Two gears of a servo turn freely, at different speeds, on one fixed axle. Heights are in mm from the mouth of the axle's seat.

- The seat is a reamed 2.0 mm hole (H7) in aluminium, 3.3 deep, ending on a step. The axle must stay in it without other parts.
- The gears have bores of 2.00 to 2.01 mm and occupy 0.05 to 7.4.
- The upper end enters a brass bush of 2.02 mm bore, from 7.45 to 9.65, when the cover is lowered blind over it. The hole behind the bush ends at 10.2.
- At stall, tooth forces of 203 N at 3.95 and 94 N at 6.55 push the same way.
- Up to 4,350 rpm, greased.
- 5,000 a year.

Bending decides the material. Between the seat and the bush, the two tooth forces leave 112 N at the foot. On a lever of 4.1 mm this gives 0.46 N m, or about 600 MPa in a 2 mm pin. Hardened 100Cr6 takes that with a wide margin and gives the gears a hard surface to run on.

The pin is cut from rod, hardened and ground to two diameters. The foot, 3.15 mm long, is 2.008 mm and is pressed into the seat until it meets the step. The rest is 1.988 mm, so a 2.00 mm gear bore has 0.012 mm of play.

The press alone doesn't hold the pin in every seat: H7 allows a hole of up to 2.010 mm, and in that the foot is 0.002 mm loose. Retaining compound therefore goes on the degreased foot before it is pressed in, and cures before the gears are greased and put on. The foot has 18 mm² to bond below its edge and above its taper, so even 5 MPa holds 90 N, and spur gears hardly push along their axle. Any compound that comes out at the mouth is wiped off before it cures, because the lower gear runs only 0.05 mm above.

At 13 mm long it ends 9.7 mm above the seat's mouth, through the whole bush and 0.5 mm short of the hole's end. The foot has a slim taper for pressing, and the top a 0.3 mm chamfer that finds the bush.

The model, in CadQuery:

```python
"""Long pin, foot down; z = 0 is the end of the foot, 3.3 below the mouth of its seat.

FIRST_Z, PAD_TOP (the seat's mouth), PIN_TOP and LONG_FOOT are heights from the underside of the servo's case.
"""

import cadquery as cq

EDGE_BREAK = 0.15
LEAD_IN = 0.3
PIN_BORE = 2
PIN_FIT = 0.008  # pressed in with retaining compound, as an H7 seat may be 0.002 wider than the foot
PIN_PLAY = 0.012
LONG_PIN_L = 13
FIRST_Z = 13.35
END_PLAY = 0.05
PAD_TOP = FIRST_Z - END_PLAY
PIN_TOP = 23
LONG_FOOT = PIN_TOP - LONG_PIN_L

LONG_FOOT_L = PAD_TOP - LONG_FOOT - EDGE_BREAK
length = LONG_PIN_L
foot_l = LONG_FOOT_L

foot, journal = (PIN_BORE + PIN_FIT) / 2, (PIN_BORE - PIN_PLAY) / 2
pin = (
    cq.Workplane("XZ")
    .polyline(
        [
            (0, 0),
            (foot - LEAD_IN / 2, 0),
            (foot, LEAD_IN),
            (foot, foot_l),
            (journal, foot_l),
            (journal, length - LEAD_IN),
            (journal - LEAD_IN, length),
            (0, length),
        ]
    )
    .close()
    .revolve(360, (0, 0), (0, 1))
)

result = pin
```
